In an outer-rotor fan motor, this piece holds the ring magnet inside a plastic hub and closes the magnetic path behind it. Take z from its open rim toward its closed end.

- Magnet: a curled strip of 29.18 mm outside diameter, 15 mm long, from z 0.5 to 15.5. It is glued in and needs a seat at z 15.5.
- Hub: ten ribs with crests on 30.72 mm diameter, at z 14 to 16.5, should grip the piece lightly. Its end seat is at z 18.7.
- Five pegs of the hub, 2 mm in diameter on an 8.5 mm radius, pass through the closed end and are headed over inside. They carry 0.02 N·m.
- A 6.4 mm boss and a 4.4 mm spring stand in the middle of the closed end.
- Fixed windings reach z 15 inside.
- Speed 14,000 rpm, in air of 45 °C that may be damp.

Yearly need: 200,000.

The magnetic path calls for soft steel, and 200,000 thin cups call for a press. I choose DC01, 0.8 mm thick, drawn and then zinc plated against damp.

The outside is 30.8 mm, which the hub's ribs grip with 0.08 mm. The bore is 29.2 mm, so the magnet has 0.02 mm for glue. The height is 18.7 mm, up to the hub's seat.

The inside corner radius is 2.4 mm, three thicknesses, which the sheet draws without tearing. The curve begins at z 15.5, so it is also the magnet's seat and no separate step is needed. The blank is about 1.8 times the cup's diameter, close to the limit of a single draw, so there are two.

Five 2.2 mm holes on an 8.5 mm radius pass the pegs with 0.1 mm all round. They need not centre the cup, because the ribs do. A 9 mm hole in the middle clears boss and spring.

The model, in FreeCAD:

```python
"""Rotor cup."""

import math

import FreeCAD as App
import Part
from FreeCAD import Vector

ROTOR_Z = 11
MAGNET_Z = 11.5
MAGNET_H = 15
CUP_D, CUP_T, CUP_R, CUP_HOLE = 30.8, 0.8, 2.4, 9
SHOULDER = MAGNET_Z + MAGNET_H  # the cup's corner begins here, and seats the magnet
CUP_H = SHOULDER + CUP_R + CUP_T - ROTOR_Z
PEG_R = 8.5
PEG_HOLE = 2.2
BLADES = 5


def cup_form(inset):
    """The cup's outside, or with inset = CUP_T its inside."""
    height = CUP_H - inset
    form = Part.makeCylinder(CUP_D / 2 - inset, height)
    top_edges = [e for e in form.Edges if e.BoundBox.ZMin > height / 2]
    return form.makeFillet(CUP_R + CUP_T - inset, top_edges)


holes = [Part.makeCylinder(CUP_HOLE / 2, CUP_H + 1)]
for i in range(BLADES):
    angle = 2 * math.pi * i / BLADES
    center = Vector(PEG_R * math.cos(angle), PEG_R * math.sin(angle), 0)
    holes.append(Part.makeCylinder(PEG_HOLE / 2, CUP_H + 1, center))

result = cup_form(0).cut(cup_form(CUP_T)).cut(holes)
Part.show(result)
```
